- The bending part of a robot's wrist, hung in a fork; it carries the tool flange's reducer. Datum: the point where bend axis and flange axis cross at right angles.
- Fork: flanks 98 mm to each side.
- Bend reducer: output face 54 mm to one side, 150 mm centring, nine M12 on a 61 mm radius, one 10 mm pin. Its fixed case, 184 mm across, starts 60 mm out.
- Other side: a 60 × 95 × 18 mm bearing, 73.5 to 91.5 mm out, with a 60 × 80 × 8 mm oil seal inboard.
- Flange reducer: seat 152 mm ahead, 156 mm body, sixteen M8 on a 173 mm circle.
- Its input shaft runs in a 35 × 72 × 17 mm bearing, 60 to 77 mm ahead. A pair of 60 mm mitre gears meets at the datum, in oil.
- Zeroing: on the bearing's side, a sprung pin in the fork finds a shallow 8 mm notch 112 mm ahead. At the flange reducer, a 6 mm dowel 86.5 mm off the flange axis, toward the bend reducer, places a gauge bracket.
- Peak torque: 2.5 kN m in bending, 2.0 at the flange.
- 1,000 a year.

This piece hangs at the far end of the arm and must hold oil, gears and a bearing on each of two crossing axes. A356 aluminium keeps it light, and a cored sand casting gives the gear room and the reducer bores together.

The body is a barrel 206 mm across on the bend axis, joined to a second one toward the flange. Its sides are faced 95 mm from the middle, which leaves 3 mm to each flank of the fork.

One side bolts to the bend reducer. At 2.5 kN m each of the nine M12 screws passes on 2,500 / 0.061 / 9 = 4.6 kN by friction. The hole for the 10 mm pin stands over the input bearing's seat, so its pilot hole ends flat, 14 mm deep, and leaves 54 - 14 - 36 = 4 mm. With the usual run-out and drill point it would go 16.8 mm deep and leave 1.2 mm, and a common 118° drill would leave 0.1 mm. The hole is reamed 13 mm deep, for the 12 mm of the pin that sit in it. The bearing opposite supports the housing on both sides of the load, so the reducer's bearings do not take the tilt alone. Sunk washers hold that bearing's outer ring, since nothing may stand out into the 3 mm gap. A plug at the back fills and drains the oil.

The model, in build123d:

```python
"""Swivel housing."""

import math
from collections import namedtuple
from functools import cache
from build123d import *

HAND_L = 230
DRAFT = 1.5
X = Vector(1, 0, 0)
Y = Vector(0, 1, 0)
CENTRE = [(0, 0)]


def frame(origin, z, x):
    return Plane(origin, x_dir=x, z_dir=z).location


def polar(radius, angle):
    return radius * math.cos(math.radians(angle)), radius * math.sin(math.radians(angle))


def ring(circle, count, start=0.5):
    """Points on a bolt circle; start is in steps."""
    return [polar(circle / 2, 360 * (k + start) / count) for k in range(count)]


SIDE = frame((0, 0, 0), -Y, X)  # sketches in x and z; heights run along -y
PITCH = {3: 0.5, 4: 0.7, 5: 0.8, 6: 1, 8: 1.25, 10: 1.5, 12: 1.75, 16: 2, 20: 2.5, 24: 3}
Skim = namedtuple("Skim", "name d z top core at", defaults=(0, CENTRE))  # a faced ring, open from d in to core
Pad = namedtuple("Pad", "name w h z top at", defaults=(CENTRE,))  # a faced rectangle
Seat = namedtuple("Seat", "name d z top core at lead", defaults=(0, CENTRE, 0))  # a bore with its floor at z, opened out from core
Spigot = namedtuple("Spigot", "name d z top outer")  # a register, cut in from outer
Mouth = namedtuple("Mouth", "name d z r at", defaults=(CENTRE,))  # the rounded edge of a bore
Holes = namedtuple("Holes", "name kind d z depth at pitch", defaults=(CENTRE, None))  # kind: drill, flat, tap or ream


def notch(z, at=CENTRE):
    return Holes("zero notch", "drill", 8, z, 0.2, at)


Reducer = namedtuple("Reducer", "flange body ring out length z0 z1 case_bolts case_m out_bolts out_m journal crank sun pin throw oil_ways cover_screws dowels", defaults=((), (), ()))
WRIST_BOLTS, WRIST_DOWEL = tuple(polar(61, post + side) for post in (60, 180, 300) for side in (-18, 0, 18)), (61, 0)
RV4 = Reducer(221, 184, 164, 150, 80, 20, 32, tuple(ring(204, 16)), 10, WRIST_BOLTS, 12, 35, 48, 34, 5, 1, cover_screws=ring(173, 8), dowels=[(0, 102)])
RV5 = RV4._replace(z0=64, z1=74, journal=20, sun=32, cover_screws=(), dowels=())
RV6 = Reducer(189, 156, 140, 126, 74, 46, 58, tuple(ring(173, 16)), 8, tuple(ring(104, 12)), 10, 20, 38.5, 22, 4, 0.8, dowels=[(0, 86.5)])
PILOT = 4  # depth of the recess that centres each reducer's output
GAUGE_DOWEL = (6, 10, 30)  # clocks a gauge bracket to the casting, through a clearance hole in the reducer's flange: diameter, depth in the casting, length
RING_FIT = 0.02
A5_Y = 54
FLANGE_T = 20
A6_X = HAND_L - FLANGE_T
END_WASHER = (22, 3.5)
END_SCREW = (5, 16)
SWIVEL_R, SWIVEL_Y = 103, 95
A5_ZERO = (112, 0)


def output_seat(core=0):
    """Where a wrist reducer's output is centred, bolted and dowelled."""
    return [Seat("reducer pilot", RV4.out, 0, PILOT, core, lead=0.6), Holes("reducer bolts", "tap", 12, 0, 31, WRIST_BOLTS),
            # Reamed 13 deep; the pilot hole ends flat at 14, since the input bearing's seat lies under it
            Holes("reamed dowel hole", "flat", 10, 0, 13, [WRIST_DOWEL]), Holes("dowel pilot", "flat", 9.75, -13, 1, [WRIST_DOWEL])]


def gauge_dowel(rv):
    return rv.dowels[0][1], 0


SWIVEL_FRONT, SWIVEL_A5, SWIVEL_A6 = frame((A6_X - RV6.z1, 0, 0), X, Y), frame((0, A5_Y, 0), Y, X), frame((0, -SWIVEL_Y, 0), -Y, X)
SWIVEL_PLUG, INPUT_BEARING_X = frame((3 - SWIVEL_R, -30, 0), -X, Y), 60
INPUT_FACE, INPUT_SCREWS = INPUT_BEARING_X + 17 - SWIVEL_FRONT.position.X, ring(84, 3)
SUPPORT_FACE, SUPPORT_SCREWS = -END_WASHER[1], ring(106, 2)
SUPPORT_Z = SUPPORT_FACE - 18
SWIVEL_SEAL_Z = SUPPORT_Z - 9
SWIVEL_CUTS = [
    ("front", SWIVEL_FRONT, [
        Skim("reducer face", 230, 0, 7, 40),
        Seat("reducer bore", RV6.body, -17, 0, 136, lead=0.6),
        Seat("bearing face", 104, INPUT_FACE, -47, 50),
        Seat("gear way", 62, -116, INPUT_FACE, 50),
        Seat("input bearing", 72 - RING_FIT, INPUT_BEARING_X - A6_X + RV6.z1, INPUT_FACE, 62, lead=0.6),
        Holes("bearing screws", "tap", 6, INPUT_FACE, 13, INPUT_SCREWS),
        Holes("gauge dowel", "ream", GAUGE_DOWEL[0], 0, GAUGE_DOWEL[1] + 1, [gauge_dowel(RV6)]),
        Holes("reducer screws", "tap", 8, 0, 21, RV6.case_bolts)]),
    ("bend side", SWIVEL_A5, [
        Skim("side", 230, SWIVEL_Y - A5_Y, SWIVEL_Y - A5_Y + 7),
        Seat("skirt bore", RV5.body + 6, PILOT, SWIVEL_Y - A5_Y), *output_seat()]),
    ("flange side", SWIVEL_A6, [
        Skim("side", 268, 0, 7, 50),
        Holes("washer seats", "flat", END_WASHER[0] + 2, 0, END_WASHER[1], SUPPORT_SCREWS),
        Holes("bearing screws", "tap", END_SCREW[0], SUPPORT_FACE, END_SCREW[1] - 1, SUPPORT_SCREWS),
        Seat("support bearing", 95 - RING_FIT, SUPPORT_Z, 0, 56, lead=0.6),
        Seat("oil seal", 80, SWIVEL_SEAL_Z, SUPPORT_Z, 56, lead=0.6),
        notch(0, [A5_ZERO])]),
    ("back", SWIVEL_PLUG, [Holes("plug seat", "flat", 26, 4, 4), Holes("oil plug", "tap", 18, 0, 15, CENTRE, 1.5)])]


def rod(d, z0, z1, at=(0, 0)):
    return Solid.make_cylinder(d / 2, z1 - z0, Plane((*at, z0)))


def outline(points, radius=0):
    """A polygon in x and y, with rounded corners."""
    face = Face(Wire.make_polygon([(x, y, 0) for x, y in points]))
    return face.fillet_2d(radius, face.vertices()) if radius else face


def revolved(profile, radius=0):
    """A solid about z from (r, z) points; corners off the axis are rounded."""
    face = Face(Wire.make_polygon([(r, 0, z) for r, z in profile]))
    if radius:
        face = face.fillet_2d(radius, [v for v in face.vertices() if v.X > 0.01])
    return Solid.revolve(face, 360, Axis.Z)


def tube(d, bore, z0, z1):
    return revolved([(bore / 2, z0), (d / 2, z0), (d / 2, z1), (bore / 2, z1)])


def slab(face, z0, z1):
    return Solid.extrude(Pos(0, 0, z0) * face, (0, 0, z1 - z0))


def oblong(w, h, radius=0, at=(0, 0)):
    return Pos(at) * outline([(-w / 2, -h / 2), (w / 2, -h / 2), (w / 2, h / 2), (-w / 2, h / 2)], radius)


def stack(levels, ruled=False):
    """A loft through (z, face) levels."""
    return Solid.make_loft([(Pos(0, 0, z) * face).outer_wire() for z, face in levels], ruled)


def drafted(w, h, radius, at, z0, z1, angle=DRAFT):
    """A rounded block that narrows both ways from z = 0."""
    lean = 2 * math.tan(math.radians(angle))
    return stack([(z, oblong(w - lean * abs(z), h - lean * abs(z), radius, at)) for z in (z0, 0, z1)], True)


def hole_profile(f):
    """Threads stand at their major diameter; the tap drill goes three pitches on, the drill before a reamer 2 mm."""
    r, end = f.d / 2, f.z - f.depth
    if f.kind == "flat":
        return [(0, f.z), (r, f.z), (r, end), (0, end)]
    pitch = f.pitch or PITCH.get(f.d, 0)
    core, past = {"drill": (r, 0), "tap": (r - pitch / 2, 3 * pitch), "ream": (r - 0.125, 2)}[f.kind]
    return [(0, f.z), (r, f.z), (r, end), *([(core, end), (core, end - past)] if past else []), (0, end - past - core * math.tan(math.radians(20)))]


def cuts(features, side=Pos()):
    """What the machining of one side takes away."""
    for f in features:
        if isinstance(f, Holes):
            tool = revolved(hole_profile(f))
        elif isinstance(f, Pad):
            tool = slab(oblong(f.w, f.h), f.z, f.top)
        elif isinstance(f, Spigot):
            tool = tube(f.outer, f.d, f.z, f.top)
        elif isinstance(f, Mouth):
            tool = rod(f.d + 2 * f.r, f.z - f.r, f.z) - Pos(0, 0, f.z - f.r) * Solid.make_torus(f.d / 2 + f.r, f.r)
        elif isinstance(f, Seat) and f.lead:
            tool = revolved([(0, f.z), (f.d / 2, f.z), (f.d / 2, f.top - f.lead), (f.d / 2 + f.lead, f.top), (0, f.top)])
        else:
            tool = rod(f.d, f.z, f.top + 0.5)
        yield from (side * Pos(p) * tool for p in (CENTRE if isinstance(f, Spigot) else f.at))


def machine(sides):
    for _, side, features in sides:
        if features:
            add(list(cuts(features, side)), mode=Mode.SUBTRACT, clean=False)


@cache
def swivel_housing_skin():
    with BuildPart() as skin:
        add(SIDE * rod(2 * SWIVEL_R, -SWIVEL_Y - 6, SWIVEL_Y + 6))
        add(SWIVEL_FRONT * revolved([(0, -150), (80, -150), (84, -70), (RV6.flange / 2, -34), (RV6.flange / 2, 30), (0, 30)], 20))
        add(SIDE * rod(24, 70, SWIVEL_Y + 6, A5_ZERO))  # boss of the zero notch
        add(drafted(400, 300, 5, (SWIVEL_FRONT.position.X + 6 - 200, 0), -110, 110), mode=Mode.INTERSECT)
    return skin.part


def swivel_housing_rooms():
    gears = revolved([(0, -34), (46, -34), (46, -8), (90, -8), (90, 80), (60, 80), (60, 56), (32, 56), (32, 145), (0, 145)], 6)
    return [SIDE * (gears & slab(oblong(200, 200, at=(-52, 0)), -40, 150)),
            SWIVEL_FRONT * revolved([(0, -125), (27, -125), (27, -71), (46, -71), (48, -50), (70, -42), (73, -14), (74, 50), (0, 50)]),
            SWIVEL_A5 * revolved([(0, 7), (90, 7), (91, 75), (0, 75)])]


with BuildPart() as housing:
    add(swivel_housing_skin())
    for room in swivel_housing_rooms():
        add(room, mode=Mode.SUBTRACT)
    machine(SWIVEL_CUTS)

result = housing.part
```
